The landing runners of a small drone are aluminium tubes, 8 mm outside and 6 mm inside, cut square at both ends. Each end needs closing so that it neither scratches van shelves nor scoops up soil. The closure is pushed in by hand, must stay in through knocks and vibration, and should come out again for repairs. Four go on each craft, 2,000 a year.

Holding by grip alone, and going in by hand, points to a soft plug, so I mould it in TPE. The stem is 6.3 mm across in the 6 mm bore and 8 mm long, with a 0.6 mm chamfer to start it. A tapered core about 3 mm wide runs up its middle and into the head. It lets the stem squeeze inward as it enters, and it avoids a thick lump of material that would sink.

The head is 8 mm across at its base, flush with the tube, and 4 mm high. It tapers by 3 degrees and is rounded at 2.8 mm, so it slides over a shelf. The mould parts under the head, where the step already makes an edge.

CAD program (CadQuery, mm):

```python
"""Skid bung."""

import math
import cadquery as cq

DRAFT = 1
SKID_D = 8
SKID_WALL = 1
BUNG_STEM, BUNG_HEAD, BUNG_GRIP = 8, 4, 0.3


def lean(height, angle=DRAFT):
    return height * math.tan(math.radians(angle))


stem = SKID_D - 2 * SKID_WALL + BUNG_GRIP

head = (
    cq.Workplane(obj=cq.Solid.makeCone(SKID_D / 2, SKID_D / 2 - lean(BUNG_HEAD, 3), BUNG_HEAD))
    .faces(">Z")
    .edges()
    .fillet(2.8)
)
shank = cq.Workplane("XY").circle(stem / 2).extrude(-BUNG_STEM).faces("<Z").edges().chamfer(0.6)
bore = cq.Workplane(obj=cq.Solid.makeCone(1.5, 1.2, BUNG_STEM + 1, pnt=cq.Vector(0, 0, -BUNG_STEM)))
bung = head.union(shank).cut(bore)

result = bung
```
